Between the metal lever of a switch and its live copper blade sits one sliding piece, which must insulate the first from the second. It slides in a 3.2 mm bore whose mouth is 13.9 mm from the lever's pivot. A spring, 3.0 mm outside with 0.45 mm wire, pushes it with 5.3 N at rest and 12 N in mid-throw; at rest the spring ends 9.1 mm from the pivot and the blade's track lies at 18.7 mm. The track slopes up to about 22° from square to the bore and lies 1.2 mm below the blade's rocking axis; the blade snaps over only if the centre of the rubbing end passes below that axis. Expect 1.7 mm of travel, 100,000 operations, greased, near an arc. Make 500,000 a year.

It must insulate, slide and survive near an arc, so I mould it in flame-retardant nylon. The mould parts at the spring's seat and the gate is on the spigot, which keeps flash and gate marks off the rubbing end.

The nose has a 0.8 mm radius. Its centre then passes 1.2 - 0.8 = 0.4 mm below the rocking axis, which gives the snap. Flanks at 30° to the axis widen it to the 3.1 mm body, which has 0.05 mm of play a side in the bore.

From spring to nose it is 9.6 mm long. At rest 4.8 mm of that lies in the bore, which guides it against the side force from the slope, and 4.8 mm of nylon stands between lever and blade.

A spigot 2.15 mm across and 1.5 mm long plugs the spring, whose inside is 2.1 mm. The 0.05 mm of grip keeps the two together for loading.

The part in FreeCAD (millimetres):

```python
"""Plunger. Origin on the face that the spring bears on. It insulates the lever from the live blade."""

from math import cos, radians, sin, tan
import FreeCAD as App
import Part
from FreeCAD import Vector

PLUNGER_D, PLUNGER_L, NOSE_R, NOSE_ANGLE = 3.1, 9.6, 0.8, 30  # guided over 4.8, and over 3.4 with the spring free
SPIGOT_D, SPIGOT_L, SPIGOT_LEAD = 2.15, 1.5, 0.2  # it is 0.05 tight in the spring's end coil
SPRING_WIRE = 0.45

r, spigot, angle = PLUNGER_D / 2, SPIGOT_D / 2, radians(NOSE_ANGLE)
nose = Vector(NOSE_R * cos(angle), 0, NOSE_R * (1 - sin(angle)) - PLUNGER_L)
mid_angle = radians((NOSE_ANGLE + 90) / 2)
nose_mid = Vector(NOSE_R * cos(mid_angle), 0, NOSE_R * (1 - sin(mid_angle)) - PLUNGER_L)
tip = Vector(0, 0, -PLUNGER_L)

outline = Part.makePolygon([
    tip,
    Vector(0, 0, SPIGOT_L),
    Vector(spigot - SPIGOT_LEAD, 0, SPIGOT_L),
    Vector(spigot, 0, SPRING_WIRE),
    Vector(spigot, 0, 0),
    Vector(r, 0, 0),
    Vector(r, 0, nose.z + (r - nose.x) / tan(angle)),
    nose,
])
nose_arc = Part.Arc(nose, nose_mid, tip).toShape()
profile = Part.Face(Part.Wire(outline.Edges + [nose_arc]))
plunger = profile.revolve(Vector(0, 0, 0), Vector(0, 0, 1), 360)

result = plunger
Part.show(result)
```
